Design the inner skin of a conical lamp shade. It carries pleated cloth on its outside and must let the light through evenly.

Heights are from the shade's lower rim, on its axis. Two hoops of 3 mm wire hold the skin from inside and are glued to it. The lower one has its centre line at z = 1.9 on a radius of 147.1 mm, the upper one at z = 148.1 on a radius of 86.5 mm. Cloth bands are folded round both hoops afterwards, so no sharp edge may stand past them. Three wire spokes lie along the inner face near the top.

A 60 W bulb burns about 60 mm away, in dry room air. Shades are handled by the rims when the bulb is changed. We make 3,000 a year.

Heat and light settle the material: translucent polycarbonate keeps its shape in warm air better than most clear sheet. The temperature at the bulb's height still has to be measured.

The two hoops define a cone that leans in by 22.5°. The skin follows it with its inner face touching both wires, from 297 mm across at the bottom to 176 mm at the top. It is 0.4 mm thick, since the hoops hold the shape and the skin only has to span 158 mm between them.

It is thermoformed as one closed cone and trimmed at both rims. A flat blank would need a lap, which shows as a darker stripe when the lamp is lit. The lower edge ends at z = 1.9, level with the middle of the wire, and the upper one at z = 148.5, just above the middle. The folded bands therefore turn round smooth wire, and the cut edges stay behind it.

CAD program (OpenSCAD, mm):

```openscad
// Shade backing.

$fn = 360;

SHADE_H = 150;
SHADE_R = 149.5;
SLOPE = 22.5;
CLOTH_T = 0.4;
BACKING_T = 0.4;
WIRE_D = 3;
RING_Z = [CLOTH_T + WIRE_D / 2, SHADE_H - CLOTH_T - WIRE_D / 2];

// Radius at height z of the cone that lies `off` outside the backing's inner face.
function cone(z, off = 0) = SHADE_R - z * tan(SLOPE) + off / cos(SLOPE);

// A solid about Z from its half section [radius, height].
module turned(outline) {
    rotate_extrude()
        polygon(outline);
}

// thermoformed in one piece, where the trade laps a flat blank
low = RING_Z[0];
high = RING_Z[1] + CLOTH_T;

turned([
    [cone(low), low],
    [cone(low, BACKING_T), low],
    [cone(high, BACKING_T), high],
    [cone(high), high]
]);
```
